A refrigerator's control board, with 120 V on it, lies flat on a tray in the machine space, where splashes and warm air reach it. It needs a cover.

Heights are from the tray's top face, positions from its centre.

- The tray has an upstanding lip, 101 x 141 outside and 3 high.
- The board is 90 x 130, its top face at 10.1. The tallest component reaches 34.1.
- Fixing screws are M4, 61 to each side of the centre.
- Leads leave at the middle of both short ends, each through a slit rubber seal made for a notch 22 x 22.
- Free space: 57 to each side (75 at the fixing screws), 80 to each end, 76 high.
- Water splashed from any direction must not reach the board. The material must not feed a flame.
- Removable for service; 3,000 a year.

I mould a deep lid in flame-retardant ABS (V0). It is 106 x 146 outside and 40 high with 2 mm walls. Inside the rim that gives 102 x 142, so it drops over the tray's lip with 0.5 mm all round, and water running down the wall ends up outside the lip. The inside height of 38 clears the tallest component by 3.9 mm.

The walls have 3° of draft. At the top the room is still 98 mm wide, ample for a 90 mm board. Corners are rounded, which sheds water and fills well.

At each short end a notch 22 high is open at the rim and widens from 21.2 to 22 mm. The hood can therefore be lowered over leads that are already connected, and the taper lets the mould open without a slide. It is only 1° a side, because the seal is made for 22 mm all the way: a notch that widened from 22 to 26 mm would leave 2 mm open on each side of it at the rim, and splashes could get in. This one grips the seal over its whole height. Two flat ears at rim level, with 4.5 mm holes 122 apart, take the screws outside the sealed space.

The part in FreeCAD (millimetres):

```python
"""Board hood. Drawn on its back; cables leave by a seal in a notch at each end."""

import math

import FreeCAD as App
import Part
from FreeCAD import Vector

M4_HOLE = 4.5
MOULD_T, DRAFT, TUB_R = 2, 3, 7
HOOD = (106, 146, 40)
BOX_EAR = 61
HOOD_NOTCH = 22


def prism(points, along):
    """The closed outline through the points, extruded."""
    return Part.Face(Part.makePolygon(points + points[:1])).extrude(along)


def tub(length, width, height, inset=0):
    """A drafted solid with its rim on top, or the room a wall within it."""
    depth = height - inset
    lean = depth * math.tan(math.radians(DRAFT))
    radius = TUB_R - inset
    x, y = length / 2 - inset, width / 2 - inset
    cx, cy = x - radius, y - radius  # corner centres

    lengthwise = prism([
        Vector(-x, -cy, height),
        Vector(x, -cy, height),
        Vector(x - lean, -cy, inset),
        Vector(lean - x, -cy, inset),
    ], Vector(0, 2 * cy, 0))
    crosswise = prism([
        Vector(-cx, -y, height),
        Vector(-cx, y, height),
        Vector(-cx, y - lean, inset),
        Vector(-cx, lean - y, inset),
    ], Vector(2 * cx, 0, 0))

    corners = []
    for px, py, turn in [(cx, cy, 0), (-cx, cy, 90), (-cx, -cy, 180), (cx, -cy, 270)]:
        corner = Part.makeCone(
            radius - lean, radius, depth, Vector(0, 0, 0), Vector(0, 0, 1), 90
        )
        corner.Placement = App.Placement(
            Vector(px, py, inset), App.Rotation(Vector(0, 0, 1), turn)
        )
        corners.append(corner)

    solid = lengthwise.multiFuse([crosswise] + corners).removeSplitter()
    bottom = min(solid.Faces, key=lambda face: face.CenterOfMass.z)
    return solid.makeFillet(MOULD_T + 1 - inset, bottom.Edges)


ear_z = HOOD[2] - MOULD_T
slot = Part.Wire([
    Part.LineSegment(Vector(-BOX_EAR, -7, ear_z), Vector(BOX_EAR, -7, ear_z)).toShape(),
    Part.Arc(
        Vector(BOX_EAR, -7, ear_z),
        Vector(BOX_EAR + 7, 0, ear_z),
        Vector(BOX_EAR, 7, ear_z),
    ).toShape(),
    Part.LineSegment(Vector(BOX_EAR, 7, ear_z), Vector(-BOX_EAR, 7, ear_z)).toShape(),
    Part.Arc(
        Vector(-BOX_EAR, 7, ear_z),
        Vector(-BOX_EAR - 7, 0, ear_z),
        Vector(-BOX_EAR, -7, ear_z),
    ).toShape(),
])
ears = Part.Face(slot).extrude(Vector(0, 0, MOULD_T))
for x in (-BOX_EAR, BOX_EAR):
    ears = ears.cut(Part.makeCylinder(M4_HOLE / 2, MOULD_T, Vector(x, 0, ear_z)))

notch = prism([
    Vector(-10.6, -HOOD[1], HOOD[2] - HOOD_NOTCH),
    Vector(10.6, -HOOD[1], HOOD[2] - HOOD_NOTCH),
    Vector(11, -HOOD[1], HOOD[2]),  # no wider than the seal is made for
    Vector(-11, -HOOD[1], HOOD[2]),
], Vector(0, 2 * HOOD[1], 0))

result = tub(*HOOD).fuse(ears).cut(tub(*HOOD, MOULD_T)).cut(notch).removeSplitter()
Part.show(result)
```
